- Locates a thin-walled square tube between two plates and keeps the clamping bolt from crushing it.
- Datum: the lower plate's top face, on the bolt's axis.
- Tube: 25 mm high, within 0.1 mm, with a 1 mm wall and a 7.5 mm hole through top and bottom.
- Plates: 2.5 mm thick below and 3 mm above, each with a 5 mm hole on the same axis.
- An M3 bolt runs through the whole stack.
- Load: the bolt's clamping force, and up to 62 N along the axis from the arm's thrust.
- Outdoor use in a flying craft; 9,600 a year.

One turned piece can dowel all four holes at once, provided its diameters run true to each other. I turn it from 6061-T6 bar in one chucking.

The body is 7.4 mm across and passes through both tube walls with 0.1 mm of play. A 4.9 mm spigot at each end enters its plate by at most 2 mm, so it stays below the outer face of even the thinner plate. The bore is 3.2 mm for the M3 bolt, which leaves 0.85 mm of wall in the spigots.

The body is 24.8 mm long, +0.05/-0, which is 0.2 mm less than the tube's nominal height. The plates therefore grip the tube first, then land on the shoulders, which take the rest of the bolt's force. A tube at its lower limit is only 24.9 mm high, so a body just 0.1 mm under the nominal height would be level with it and leave it no grip at all. With the shorter body, the plates close on any tube by 0.05 to 0.3 mm before they land. Chamfers of 0.3 mm lead the ends into their holes.

CAD program (CadQuery, mm):

```python
"""Sleeve. Passes through both walls of the tube, with a spigot in each plate. The plates clamp the tube, and the shoulders stop them crushing it."""

import cadquery as cq

TUBE = 25
SLEEVE_HOLE, SPIGOT_HOLE, SPIGOT_L, SLEEVE_PLAY = 7.5, 5, 2, 0.1  # each sleeve dowels both walls of the tube to both plates
SLEEVE_GRIP = 0.2  # the body is this much shorter than a nominal tube, so that the plates grip even one of 24.9
SLEEVE_D, SPIGOT_D, SLEEVE_L = SLEEVE_HOLE - SLEEVE_PLAY, SPIGOT_HOLE - SLEEVE_PLAY, TUBE - SLEEVE_GRIP  # body length +0.05/-0
SLEEVE_BORE, SLEEVE_EDGE = 3.2, 0.3

body = cq.Workplane("XY").circle(SLEEVE_D / 2).extrude(SLEEVE_L).edges("%CIRCLE").chamfer(SLEEVE_EDGE)
spigots = (
    cq.Workplane("XY", origin=(0, 0, -SPIGOT_L))
    .circle(SPIGOT_D / 2)
    .extrude(SLEEVE_L + 2 * SPIGOT_L)
    .edges("%CIRCLE")
    .chamfer(SLEEVE_EDGE)
)
sleeve = body.union(spigots).faces(">Z").workplane(origin=(0, 0, 0)).hole(SLEEVE_BORE)

result = sleeve
```
